- Sliding middle member of a telescopic fork. It moves 455 mm either way.
- Datum: its own middle, and heights over the fork's bed.
- Fixed side plates, 80 apart, carry rollers 72 × 28 at −445, 0 and 445, height 136.
- The top stage's rollers, 47 × 24, run at height 217.5; its cross bar passes at 256.
- Pinion below: module 2.5, 18 teeth, axis at height 60.
- Chain-pulley arms: one on each side, at opposite ends, on M10 screws 385 and 407 from the middle, height 183.
- Load: 25.3 kN, 910 out from the fork's centre; up to 26 kN on one fixed roller.
- Dust and scale. 40 a year.

At full stroke the member must still hold two pairs of fixed rollers. A length of 960 leaves 25 mm behind the pair at 0, enough for a 10 mm flared entry.

The load then bends it with 25.3 × 0.465 = 11.8 kN m. Two tracks, 28 deep in each side, leave a 19 mm web with three flanges 75 wide. Measured to the roots of the rack, this section sees about 61 MPa.

Roller contact asks for a hard surface, so I choose heat-treated 42CrMo4. Tracks are milled, induction hardened and ground to 72.4 and 47.4, which gives each roller 0.2 a side.

The rack is milled straight into the underside, so no joint can loosen. Its 121 gaps cover the whole stroke. The pulley arms screw into the thick rib between the tracks. The upper ends are rounded to 50.

CAD program (CadQuery, mm):

```python
"""Middle stage."""

import math
import cadquery as cq

TRACK_ROLLER = (47, 24, 1, 20, 20, 20, 41)
BASE_ROLLER = (72, 28, 1.3, 24, 24, 25, 50)
FORK_L = 960
STAGE_END_R = 50
STAGE_W, STAGE_WEB, STAGE_TOP, STAGE_Z = 75, 19, 253, 183  # STAGE_Z: the rib between the two tracks
TRACK_PLAY, GROOVE_FLARE, TRACK_FILLET = 0.2, (10, 2), 1  # a side
FORK_MODULE = 2.5
FORK_TEETH = 18
FORK_SHAFT_Z = 60
BACKLASH = 0.1
RACK_PITCH_Z, RACK_GAPS = FORK_SHAFT_Z + FORK_MODULE * FORK_TEETH / 2, 2 * int(FORK_L / 2 / math.pi / FORK_MODULE - 0.5) + 1
BASE_TRACK_Z, TOP_TRACK_Z = 136, 217.5
TRACKS = [(z - STAGE_Z, roller[0] + 2 * TRACK_PLAY) for z, roller in ((BASE_TRACK_Z, BASE_ROLLER), (TOP_TRACK_Z, TRACK_ROLLER))]  # middle and width
GROOVE_DEPTH = (STAGE_W - STAGE_WEB) / 2
ARM_SCREWS = (385, 407)
PITCH = {5: 0.8, 6: 1, 8: 1.25, 10: 1.5, 12: 1.75, 14: 2, 16: 2, 20: 2.5}
ARM_TAP_DEPTH = 28


def make_middle_stage():
    """A bar along X with two hardened and ground roller tracks in each side and a rack cut in its underside, all masked from the paint; Z from the rib between the tracks."""
    pitch, slope = math.pi * FORK_MODULE, math.tan(math.radians(20))
    line = RACK_PITCH_Z - STAGE_Z
    tip, root, half = line - FORK_MODULE, line + 1.25 * FORK_MODULE, (pitch + BACKLASH * FORK_MODULE) / 4
    run, flare = GROOVE_FLARE
    top = STAGE_TOP - STAGE_Z

    rack = [
        ((i - (RACK_GAPS - 1) / 2) * pitch + side * (half + (line - z) * slope), z)
        for i in range(RACK_GAPS)
        for side, z in ((-1, tip), (-1, root), (1, root), (1, tip))
    ]
    outline = [(-FORK_L / 2, tip), *rack, (FORK_L / 2, tip), (FORK_L / 2, top), (-FORK_L / 2, top)]
    body = cq.Workplane("XZ").polyline(outline).close().extrude(STAGE_W / 2, both=True)

    for side in (-1, 1):
        face = cq.Plane(origin=(0, side * STAGE_W / 2, 0), xDir=(-side, 0, 0), normal=(0, side, 0))
        for z, w in TRACKS:
            edge = [(-FORK_L / 2, -w / 2 - flare), (run - FORK_L / 2, -w / 2), (FORK_L / 2 - run, -w / 2), (FORK_L / 2, -w / 2 - flare)]
            points = [(x, z + y) for x, y in edge] + [(-x, z - y) for x, y in edge]
            body = body.cut(cq.Workplane(face).polyline(points).close().extrude(-GROOVE_DEPTH))
        body = (
            body.edges()
            .filter(lambda e: abs(e.Center().y - side * STAGE_WEB / 2) < 0.1 and abs(e.Center().x) < FORK_L / 2 - 1)
            .fillet(TRACK_FILLET)
        )
        screws = cq.Workplane(face).pushPoints([(x, 0) for x in ARM_SCREWS])
        body = body.cut(screws.circle(10 / 2).extrude(-ARM_TAP_DEPTH))
        screws = cq.Workplane(face).pushPoints([(x, 0) for x in ARM_SCREWS])
        body = body.cut(screws.circle((10 - PITCH[10]) / 2).extrude(-STAGE_W))

    noses = (
        cq.Workplane("XY", origin=(0, 0, top))
        .box(FORK_L, 2 * STAGE_W, 4 * STAGE_TOP, centered=(True, True, False))
        .translate((0, 0, -4 * STAGE_TOP))
        .edges("|Y and >Z")
        .fillet(STAGE_END_R)
    )
    return body.intersect(noses)


result = make_middle_stage()
```
